Six M5 cap screws on a 20 mm circle hold a robot's cast aluminium wrist to the output of its bend reducer, which peaks at 43 N·m and reverses all day. The screw heads, 8.5 mm across, would sink into the aluminium, and this part must prevent it. It lies in a round recess 29 mm across, and, like the screws, goes in through a 30 mm bore in the opposite side of the wrist. One per robot, 1,000 a year, indoors, in a dry pocket of the wrist that is open toward the torch cable.

Tightened to about 7 kN, a bare M5 head presses on 33 mm² of aluminium with some 210 MPa, which is more than the casting bears for long. One shared disc under all six heads spreads 42 kN over about 500 mm², or 84 MPa.

A single disc is also easier to place through a 30 mm bore than six loose washers. It is 28.6 mm across: the outer edges of the heads reach 28.5 mm, and the recess leaves 0.2 mm all round.

It is 2.5 mm thick, in C45, which is harder than mild steel under the heads. The outline is laser cut and the six 5.5 mm holes are drilled, with 4.5 mm of metal between neighbours. No grease reaches it, so it is blackened and oiled, which is enough indoors.

The part in build123d (millimetres):

```python
"""Cheek washer."""

import math
from collections import namedtuple
from build123d import *

PITCH = {3: 0.5, 4: 0.7, 5: 0.8, 6: 1, 8: 1.25, 10: 1.5, 12: 1.75, 16: 2}  # ISO 261
CLEARANCE = {3: 3.4, 4: 4.5, 5: 5.5, 6: 6.6, 8: 9, 10: 11, 12: 13.5}  # ISO 273 medium
STOCK = 3  # left on a casting where it is machined
LARGEST_POINTED = 25
LEAD_IN = 0.6
DRILL_POINT = 140
Bolts = namedtuple("Bolts", "plane points size length grip")
Holes = namedtuple("Holes", "plane points d depth tap through ream", defaults=(False, True, False))
Seat = namedtuple("Seat", "plane d height cored mouth", defaults=(STOCK, 0, 0))
BackFace = namedtuple("BackFace", "plane d cored height", defaults=(STOCK,))
Pad = namedtuple("Pad", "plane length width height radius", defaults=(STOCK, 0))
Slot = namedtuple("Slot", "plane length width depth")


def level(z, x=0, y=0, way=1):
    """A plane square to z, looking up or down."""
    return Plane((x, y, z), x_dir=(1, 0, 0), z_dir=(0, 0, way))


def across(y, x=0, z=0, way=1):
    """A plane square to y, looking left or right."""
    return Plane((x, y, z), x_dir=(1, 0, 0), z_dir=(0, way, 0))


def flipped(plane, z=0):
    return Plane(plane.location * Pos(0, 0, z) * Rot(180, 0, 0))


def polar(r, angle):
    return r * math.cos(math.radians(angle)), r * math.sin(math.radians(angle))


def circle_of(d, count, first=0):
    return [polar(d / 2, first + 360 * k / count) for k in range(count)]


def outline(points):
    """A polygon; a third number rounds that corner."""
    with BuildSketch() as sketch:
        Polygon(*[p[:2] for p in points], align=None)
        for x, y, radius in (p for p in points if len(p) == 3):
            fillet(sketch.vertices().sort_by_distance((x, y, 0))[0], radius)
    return sketch.sketch


def oblong(x0, x1, y0, y1, radius=0):
    return outline([(x, y, radius) if radius else (x, y) for x, y in ((x0, y0), (x1, y0), (x1, y1), (x0, y1))])


def circles(d, points=((0, 0),)):
    with BuildSketch() as sketch:
        with Locations(*points):
            Circle(d / 2)
    return sketch.sketch


def slot(length, width):
    with BuildSketch() as sketch:
        SlotOverall(length, width)
    return sketch.sketch


CUT = Mode.SUBTRACT


def slab(sketch, z0, z1, plane=Plane.XY, mode=Mode.ADD, edge=0):
    """Extrudes a sketch between two heights over a plane; edge rounds both rims."""
    with BuildPart() as piece:
        extrude(plane.offset(z0) * sketch, amount=z1 - z0, dir=plane.z_dir)
        if edge:
            rims = piece.edges().group_by(Axis(plane.origin, plane.z_dir))
            fillet(rims[0] + rims[-1], edge)
    add(piece.part, mode=mode)


def disc(d, z0, z1, plane=Plane.XY, mode=Mode.ADD, at=((0, 0),)):
    slab(circles(d, at), z0, z1, plane, mode)


def turned(profile, plane=Plane.XY, mode=Mode.ADD, at=((0, 0),)):
    """Revolves a profile of (diameter, height) points about a plane's normal."""
    with BuildPart() as piece:
        revolve(Plane.XZ * outline([(d / 2, *rest) for d, *rest in profile]), axis=Axis.Z)
    add([plane.location * Pos(x, y) * piece.part for x, y in at], mode=mode)


def ring(outer, inner, z0, z1, edge=0):
    """The profile of a ring, with chamfers outside if edge is given."""
    rim = [(outer - 2 * edge, z0), (outer, z0 + edge), (outer, z1 - edge), (outer - 2 * edge, z1)] if edge else [(outer, z0), (outer, z1)]
    return [(inner, z0), *rim, (inner, z1)]


def clear(bolts, depth=None):
    return Holes(bolts.plane, bolts.points, CLEARANCE[bolts.size], depth or bolts.grip)


def drill_depth(holes):
    return holes.depth + 2 * PITCH[holes.d] if holes.tap else holes.depth


def machine(*cuts):
    """Cuts seats, facings, slots and holes."""
    for cut in cuts:
        if isinstance(cut, Pad):
            slab(oblong(-cut.length / 2, cut.length / 2, -cut.width / 2, cut.width / 2, cut.radius), 0, cut.height, cut.plane, CUT)
        elif isinstance(cut, Seat) and cut.mouth:
            turned([(0, 0), (cut.d, 0), (cut.d, cut.mouth - LEAD_IN), (cut.d + 2 * LEAD_IN, cut.mouth), (0, cut.mouth)], cut.plane, CUT)
        elif isinstance(cut, Seat):
            disc(cut.d, 0, cut.height, cut.plane, CUT)
        elif isinstance(cut, Slot):
            slab(slot(cut.length, cut.width), -cut.depth, 0, cut.plane, CUT)
            extrude(cut.plane * slot(cut.length + 2 * LEAD_IN, cut.width + 2 * LEAD_IN), amount=-LEAD_IN, taper=45, mode=CUT)
        elif isinstance(cut, BackFace):
            disc(cut.d, -cut.height, 0, cut.plane, CUT)
        elif cut.through or cut.d > LARGEST_POINTED:
            disc(cut.d, -cut.depth, 0, cut.plane, CUT, cut.points)
        else:
            core, deep = cut.d - PITCH[cut.d] if cut.tap else cut.d, drill_depth(cut)
            thread = [(cut.d, -cut.depth), (core, -cut.depth)] if cut.tap else []
            turned([(0, 0), (cut.d, 0), *thread, (core, -deep), (0, -deep - core / 2 / math.tan(math.radians(DRILL_POINT / 2)))], cut.plane, CUT, cut.points)


CHEEK_Y = 64
LEFT_CHEEK = across(CHEEK_Y)
CHEEK_SEAT, CHEEK_WASHER = flipped(LEFT_CHEEK, -12), 2.5
CHEEK_BOLTS = Bolts(CHEEK_SEAT.offset(CHEEK_WASHER), circle_of(20, 6, 30), 5, 20, 10 + CHEEK_WASHER)
CHEEK_WASHER_HOLES = clear(CHEEK_BOLTS, CHEEK_WASHER)._replace(plane=level(CHEEK_WASHER))
TRUNNION_PILOT = 30


def make_drilled(profile, *cuts):
    """A turned piece with holes."""
    with BuildPart() as piece:
        turned(profile)
        machine(*cuts)
    return piece.part


result = make_drilled(ring(TRUNNION_PILOT - 1.4, 0, 0, CHEEK_WASHER), CHEEK_WASHER_HOLES)
```
